A vacuum cup for pressed metal parts needs its sealing edge designed: 20,000 a year, one per cup. It is permanently joined to a firm rubber carrier. Measure heights from flat work at first touch, diameters about the cup's axis, all in mm.

- The joint with the carrier runs through diameter/height 32.5/7.9, 31.7/7.9, 30.2/6.6 (R1), 43.5/3.2 (R0.5) and 42.5/2.1. Above it the carrier is 32.5 across; finish flush.
- The carrier's underside falls outward at 22° and has 16 air channels, R0.7 and 0.4 deep, the first at 11.25°. Carry the vacuum on outward.
- When the cup folds, a carrier rim 42 to 45 across comes down on this part's back and must lift off freely.
- Seal on dry, smooth work, flat or curved to 30 mm radius, up to 85 N pull at 0.7 bar vacuum.
- Stay within 58 diameter, unloaded.
- 10 to 40 °C; no silicone.

Sealing on a curve calls for a soft edge, so this is Shore A 30 polyurethane, pressed and cured directly onto the primed carrier. The joint is about 1,140 mm², so 85 N averages 0.075 MPa across it.

The lip is 52 mm across and 1.9 mm high at its rounded edge. Its back slopes at 27°, leaving a layer about 0.8 mm thick over the carrier, which does the stiffening.

The sealing band is 2.1 mm wide, about 1.2 mm of it flat after rounding. It stands 1.2 mm below the end of the tread, so work curved one way touches it first. The 16 channels run on to the hollow at the band's root and stop there; the band itself stays smooth. The mould parts on the outer edge for the same reason.

Eight domed bumps on a 42.4 mm circle stand about 1.1 mm off the back, so the folded rim rests on points and air can get in behind it.

The model, in CadQuery:

```python
"""Sealing lip."""

from math import radians, sqrt, tan
import cadquery as cq

WAIST_D = 32.5
WAIST_R = 1.5
WAIST_BORE = 26.5  # the carrier's bore, where the air channels start
BOND_Z = 7.9
BOND_LEDGE = 0.4  # the lip ends at this step, not in a feather edge
SKIRT_D = 43.5
SKIRT_FOOT_D = 42.5  # its edge stands square to the tread
SKIRT_EDGE_R = 0.5
SKIRT_COVER = 0.9  # height of the soft layer on it
COVE_SLOPE = 60
COVE_R = 1
LIP_D = 52
LIP_EDGE = 1.9
LIP_EDGE_R = 1
LIP_SLOPE = 27
SEAL_R = 0.5
UNDER_SLOPE = 22
BUMPS = 8
BUMP_CIRCLE = 42.4
BUMP_R = 1.4
BUMP_SINK = 0.3  # of the dome's centre under the lip's back
SEAL_LAND = 2.1
SEAL_HEIGHT = 1.2
SEAL_ROOT_D = 47
SEAL_ROOT_R = 1
CHANNELS = 16
CHANNEL_R = 0.7
CHANNEL_DEPTH = 0.4  # stays open when full vacuum presses the soft lip flat
CHANNEL_END_D = 45.6  # its round end opens into the hollow at the band's root


def rise(run, angle):
    return run * tan(radians(angle))


def lip_back(d):
    """Radius and height of the lip's back at diameter d."""
    return d / 2, LIP_EDGE + rise((LIP_D - d) / 2, LIP_SLOPE)


def skirt_back(d):
    """Radius and height of the skirt's back at diameter d."""
    return d / 2, lip_back(d)[1] - SKIRT_COVER


def underside(d):
    """Radius and height of the tread at diameter d."""
    return d / 2, SEAL_HEIGHT + rise((SEAL_ROOT_D - d) / 2, UNDER_SLOPE)


LEDGE_D = WAIST_D - 2 * BOND_LEDGE
COVE_D = LEDGE_D - 2 * (BOND_Z - skirt_back(LEDGE_D)[1]) / (rise(1, COVE_SLOPE) + rise(1, LIP_SLOPE))
BUMP_Z = lip_back(BUMP_CIRCLE)[1] - BUMP_SINK
BOND = [
    (WAIST_D / 2, BOND_Z),
    (LEDGE_D / 2, BOND_Z),
    (*skirt_back(COVE_D), COVE_R),
    (*skirt_back(SKIRT_D), SKIRT_EDGE_R),
    underside(SKIRT_FOOT_D),
]
LIP_BACK = [
    (*lip_back(WAIST_D), WAIST_R),
    (*lip_back(LIP_D), LIP_EDGE_R),
]
SEALING_BAND = [
    (*underside(SEAL_ROOT_D), SEAL_ROOT_R),
    (LIP_D / 2 - SEAL_LAND, 0, SEAL_R),
    (LIP_D / 2, 0, SEAL_R),
]


def half_section(corners):
    """A closed outline, filleted where a corner has a radius."""
    points = [corner[:2] for corner in corners]
    section = cq.Sketch().polygon(points + points[:1])
    for r, z, radius in (corner for corner in corners if len(corner) == 3):
        section.reset().vertices(cq.selectors.NearestToPointSelector((r, z, 0))).fillet(radius)
    return section.reset()


def radial_rods(cone, inner_d, outer_d, radius, lift, count, start_angle=0):
    """A ring of round-ended rods that run down a cone, their axes lifted off it along its upward normal."""
    start, end = (cq.Vector(r, 0, z) for r, z in (cone(inner_d), cone(outer_d)))
    length = (end - start).Length
    slope = cq.Plane(origin=start, xDir=end - start, normal=(0, -1, 0))
    diagonal = radius * sqrt(0.5)
    rod = (
        cq.Workplane(slope)
        .center(0, lift)
        .moveTo(-radius, 0)
        .threePointArc((-diagonal, diagonal), (0, radius))
        .lineTo(length, radius)
        .threePointArc((length + diagonal, diagonal), (length + radius, 0))
        .close()
        .revolve(360, (0, 0, 0), (1, 0, 0))
        .val()
    )
    return cq.Workplane("XY").polarArray(0, start_angle, 360, count).eachpoint(lambda loc: rod.moved(loc))


def air_channels():
    """They carry the vacuum out to the sealing band when the lip lies flat."""
    return radial_rods(underside, WAIST_BORE, CHANNEL_END_D, CHANNEL_R, CHANNEL_DEPTH - CHANNEL_R, CHANNELS, 180 / CHANNELS)


def lip_bumps():
    """They keep the rim from clinging to the lip when the bellows is folded."""
    bump = (
        cq.Workplane("XY")
        .sphere(BUMP_R, angle1=0)
        .rotate((0, 0, 0), (0, 1, 0), LIP_SLOPE)
        .translate((0, 0, BUMP_Z))
        .val()
    )
    return cq.Workplane("XY").polarArray(BUMP_CIRCLE / 2, 0, 360, BUMPS).eachpoint(lambda loc: bump.moved(loc))


result = (
    cq.Workplane("XZ")
    .placeSketch(half_section(LIP_BACK + SEALING_BAND[::-1] + BOND[::-1]))
    .revolve(360, (0, 0, 0), (0, 1, 0))
    .union(lip_bumps())
    .cut(air_channels())
)
```
